An operator changes soldering tips with a common hand tool, and this piece clamps the tip to its heater. Take the tip's point as zero, heights upward. The heater ends at 19 mm in a face with gas ducts; its M12 × 1 male thread runs from there to 27.5, where a 14 mm body begins. The tip has a 10 mm collar from 15 to 19, with two flats 7.2 mm apart that let nitrogen past, and is 7 mm thick below it, tapering from 10 down to the point. The gas must leave in a ring around the tip. A wire needle 2.4 mm thick comes in at 33° to the horizontal, its axis crossing the tip's axis at height 2. The tip runs at up to 400 °C. Make 150 a year.

The part clamps, guides gas and keeps out of the needle's way, all with round surfaces, so it is turned from bar. Stainless 303 stands the heat without a plating that could burn off.

Its M12 × 1 thread engages the heater over 8 mm. A 9 mm bore below forms a shoulder under the 10 mm collar and pulls the tip against the heater. The nut ends at 27 mm, 0.5 mm short of the heater's body, so it tightens on the tip and not on the body. Gas passes the collar's flats and leaves through the 1 mm gap between bore and tip.

The body is 17 mm across. Carried down to its lower end at 9 mm, that diameter would all but touch the needle, so the outside tapers to 10.2 mm and leaves about 1.9 mm. Two flats take a 15 mm spanner and stop at 22 mm, leaving a ledge above them.

The part in CadQuery (millimetres):

```python
"""Sleeve nut."""

import cadquery as cq

BARREL_D = 14
BARREL_Z = 27
TIP_THREAD = 12
TIP_SEAT_Z = 19
TIP_COLLAR = (10, 4)
SHROUD_BORE = 9
SHROUD_Z = 9
SLEEVE_FLATS, SLEEVE_FLATS_TOP = 15, 22


def sleeve_section():
    lip, r = TIP_SEAT_Z - TIP_COLLAR[1], TIP_THREAD / 2
    return [
        (SHROUD_BORE / 2, SHROUD_Z),
        (SHROUD_BORE / 2 + 0.6, SHROUD_Z),
        (8.5, lip + 1),
        (8.5, BARREL_Z - 0.5),
        (8, BARREL_Z),
        (r, BARREL_Z),
        (r, lip + 2),
        (r - 0.5, lip + 2),
        (r - 0.5, lip),
        (SHROUD_BORE / 2, lip),
    ]


nut = cq.Workplane("XZ").polyline(sleeve_section()).close().revolve(360, (0, 0), (0, 1))

flats = (
    cq.Workplane("XY", origin=(0, 0, SHROUD_Z))
    .pushPoints([(0, side * (SLEEVE_FLATS + BARREL_D) / 2) for side in (-1, 1)])
    .rect(2 * BARREL_D, BARREL_D)
    .extrude(SLEEVE_FLATS_TOP - SHROUD_Z)
)

result = nut.cut(flats)
```
